We need the left side wall of a driverless truck's drive housing. It is a visible outer face and also part of the frame. Distances y run from the housing's rear wall toward the nose, z from the floor, in mm.

- Inner face on a plane 370 from the truck's centre; hood and door lie flush outside at 380.
- Battery door: y = 3 to 250, its feet standing at z = 313.
- Bulkhead: meets the inner face at y = 253 to 263.
- Drive deck support: welded inside at y = 395, z = 308 to 328, carrying 3.7 kN.
- Bumper: begins at y = 410, below z = 275.
- Hood edge: lies a 2 gap beyond the plate's edge, which runs level at z = 674 from y = 253 to 383, then follows a line from (383, 674) to (460, 273).
- Ground clearance: 36.
- A 15 thick liner backs the lower rear area and is welded on.
- Cooling air: at least 1200 mm² of opening above the deck.
- Hands touch the edges.

Quantity: 150 a year.

One flat plate can be both the skin and the frame here. S235 is strong enough for a 3.7 kN support and welds easily. At 10 mm the plate fills the space between the inner plane and the flush outer face.

The laser cuts the outline. It leaves the battery bay open above z = 313, follows the hood line with rounded corners, and stops 1 mm short of the bumper. A 322 mm radius arch at the bottom exposes the liner; its rim has a 7 mm bevel.

Three vents of 20 × 26 mm give about 1480 mm² of opening. Each lies at the rear end of a recess milled 4 mm deep, which runs out through the plate's front edge and leads air to the vent. This leaves 6 mm of plate under the recess.

The outline and the vents' rims are chamfered 0.4 mm, because people handle the plate and reach past it to the battery.

CAD program (build123d, mm):

```python
"""Left side plate. x runs outward from the truck's centre, z up from the floor; y is 0 at the rear wall and negative toward the nose, so the brief's y = 253 is -253 here."""

import math
from build123d import *

X, Y, Z = Vector(1, 0, 0), Vector(0, 1, 0), Vector(0, 0, 1)
SHEET = 2
SHEET_BREAK, PLATE_BREAK = 0.3, 0.4  # chamfers on the cut edges that a hand meets
CAST_DRAFT = 1.3
DRAFT = math.tan(math.radians(CAST_DRAFT))
HALF = 380
GROUND_GAP = 36
BAY = -253
DOOR_TOP = 674
CHEEK = ((-383, 70), (-460, 55))  # corners of the line between hood and side plate: y, radius
VENTS, VENT_W, VENT_H, VENT_R, SCOOP = ((-346, 548), (-362, 496), (-378, 444)), 20, 26, 5.5, 4
ARCH_Y, ARCH_Z, ARCH_R, ARCH_BEVEL = -30, -80, 322, 7
SEAM = -410
SKIRT_FRONT = -605
SKIRT_TOP = 270
SIDE_T = 10
INSIDE = HALF - SIDE_T
FLOOR = (308, 316)
SILL = FLOOR[1] - 3
CUT = Mode.SUBTRACT


def at(point, way=Z):
    return Plane(point, z_dir=way).location


def across(axis, level):
    """The sketch plane square to an axis: its u and v are y and z, x and z, or x and y."""
    return {"x": Plane.YZ.offset(level), "y": Plane.XZ.offset(-level), "z": Plane.XY.offset(level)}[axis]


def outline(points, plane=Plane.XY):
    """A polygon; a third number rounds that corner."""
    with BuildSketch(plane) as sketch:
        Polygon(*[p[:2] for p in points], align=None)
        for u, v, *radius in points:
            if radius and radius[0]:
                fillet(vertices().sort_by_distance((u, v, 0))[0], radius[0])
    return sketch.sketch


def slab(points, axis, low, high, mode=Mode.ADD):
    extrude(outline(points, across(axis, low)), high - low, dir={"x": X, "y": Y, "z": Z}[axis], mode=mode)


def window(u, v, width, height, radius):
    return [(u + a * width / 2, v + b * height / 2, radius) for a, b in ((1, 1), (-1, 1), (-1, -1), (1, -1))]


def bosses(d, starts, way, length, mode=Mode.ADD):
    with Locations(*[at(p, way) for p in starts]):
        Cylinder(d / 2, length, align=(Align.CENTER, Align.CENTER, Align.MIN), mode=mode)


def holes(d, starts, way, depth):
    bosses(d, starts, way, depth, CUT)


def cones(d0, d1, starts, way, length):
    with Locations(*[at(p, way) for p in starts]):
        Cone(d0 / 2, d1 / 2, length, align=(Align.CENTER, Align.CENTER, Align.MIN), mode=CUT)


def cut_edges(blank, t, windows):
    """The square edges along the outline of a blank of that thickness, and perhaps round its windows, on both its faces."""
    faces = {}
    for face in blank.faces():
        for edge in (face if windows else face.outer_wire()).edges().filter_by(lambda edge: not edge.is_closed):
            faces.setdefault(edge, []).append(face.normal_at(edge @ 0.5))
    return [edge for edge, normals in faces.items() if abs(normals[0].dot(normals[-1])) < 0.1 and abs(edge.length - t) > 0.001]


def edge_break(t):
    return SHEET_BREAK if t <= SHEET else PLATE_BREAK


def broken(blank, t, windows=False):
    """The blank with its cut edges chamfered."""
    with BuildPart() as part:
        add(blank)
        chamfer(cut_edges(part.part, t, windows), edge_break(t))
    return part.part


def hand(side):
    """A piece is drawn for the left side; the right one is its mirror image."""
    if side < 0:
        mirror(about=Plane.YZ, mode=Mode.REPLACE)


def skirt_top(y):
    return SKIRT_TOP + (y - SKIRT_FRONT) * DRAFT


def cheek_line(gap):
    """Where the side plate ends and, a gap further on, the hood's cheek begins."""
    (y0, r0), (y1, r1) = CHEEK
    return [(y0 - gap, DOOR_TOP + gap, r0 + gap), (y1 - gap, skirt_top(y1) + gap, r1 - gap), (-700, skirt_top(-700) + gap)]


def vent(y, z, longer=0):
    return window(y - (VENT_W + longer) / 2, z, VENT_W + longer, VENT_H, VENT_R)


def side_plate_blank(side):
    with BuildPart() as part:
        slab([(0, SILL), (BAY, SILL), (BAY, DOOR_TOP), *cheek_line(0), (-700, GROUND_GAP), (0, GROUND_GAP)], "x", INSIDE, HALF)
        slab([(SEAM + 1, 0), (SEAM + 1, skirt_top(SEAM) + 1), (-482, skirt_top(-482) + 1), (-482, 400), (-800, 400), (-800, 0)], "x", INSIDE, HALF, CUT)
        holes(2 * ARCH_R, [(INSIDE, ARCH_Y, ARCH_Z)], X, SIDE_T)
        for y, z in VENTS:
            slab(vent(y, z), "x", INSIDE, HALF, CUT)
        hand(side)
    return part.part


def scoop(y, z, wider=0):
    """The recess that leads the air to a vent."""
    return window(y - 50, z, 100 + 2 * wider, VENT_H + 2 * wider, VENT_R + wider)


side = 1

with BuildPart() as part:
    add(broken(side_plate_blank(1), SIDE_T))
    cones(2 * (ARCH_R + ARCH_BEVEL), 2 * ARCH_R, [(HALF, ARCH_Y, ARCH_Z)], -X, ARCH_BEVEL)
    for y, z in VENTS:
        slab(scoop(y, z), "x", HALF - SCOOP, HALF, CUT)
        for rim, x in ((scoop, HALF), (vent, HALF - SCOOP)):
            loft([outline(rim(y, z, PLATE_BREAK - depth), across("x", x - depth)) for depth in (0, PLATE_BREAK)], mode=CUT)
    floors = faces().filter_by(Plane.YZ).group_by(Axis.X)[1]
    chamfer([floor.edges().sort_by(Axis.Y)[0] for floor in floors], PLATE_BREAK)
    hand(side)

result = part.part
```
